- Joins the brass nut of a lifting screw to a printer's bed plate, and lets the bed come right down over the motor's coupling.
- Datum: screw axis on the plate's top; z up.
- Plate: M4 bolts at x ±22; a 20 mm hole in the middle.
- Nut: flange 22 across and 3.5 thick, four 2.9 x 9.5 screws on a 16 circle, body 10.2 across reaching 11.5 below the flange. The flange goes on top, so that the nut drops in from above.
- Coupling: 16 across; with the bed at its lowest it reaches z = 13.5.
- Height is scarce: with the bed at its highest the screw ends at z = 28.5, and the flange's underside may not lie above that.
- Load: 49 N of bed and print; 260 N if the bed jams.
- 300 a year.

The nut has to stay above the coupling even at the bottom of the travel. Coupling 13.5, clearance 1.4 and nut body 11.5 add up to a height of 26.4 mm.

That makes a hollow post, 28 mm across, printed in ABS on its foot. The lower bore is 19 mm and leaves 1.5 mm round the coupling. Above it a cone narrows to 10.5 mm for the nut's body, and the slope prints without support.

The bed hangs from the nut's screws, so the post is pulled across its layers. Its thinnest ring has 332 mm², and a jam of 260 N gives only 0.8 MPa. The ears of the 5 mm foot work harder: half the load acts 8 mm out on a section 13 mm wide, which is 3.6 MPa in use and 19 MPa in a jam. They lie flat in the print, so this bending runs along the layers.

CAD program (CadQuery, mm):

```python
"""Nut tower. Hollow, so that the coupling enters it when the bed is down."""

import cadquery as cq

TOWER_H = 26.4
TOWER_FOOT = 5
TOWER_BOLT = 22
M4_CLEAR = 4.5
PILOT = {2.2: 1.7, 2.9: 2.3, 3.5: 2.8}  # for thread-forming screws

foot = (
    cq.Workplane("XY")
    .slot2D(2 * TOWER_BOLT + 13, 13)
    .pushPoints([(-TOWER_BOLT, 0), (TOWER_BOLT, 0)])
    .circle(M4_CLEAR / 2)
    .extrude(TOWER_FOOT)
)

bore = (
    cq.Workplane("XZ")
    .polyline([(0, 0), (9.5, 0), (9.5, 13.5), (5.25, 18), (5.25, TOWER_H - 0.5), (5.75, TOWER_H), (0, TOWER_H)])
    .close()
    .revolve(360, (0, 0, 0), (0, 1, 0))
)

tower = (
    foot.union(cq.Workplane("XY").circle(14).extrude(TOWER_H))
    .cut(bore)
    .faces(">Z")
    .workplane(origin=(0, 0, TOWER_H))
    .polarArray(8, 45, 360, 4)  # Tr8 flange nut, four holes on 16
    .hole(PILOT[2.9], 8)
)

result = tower
```
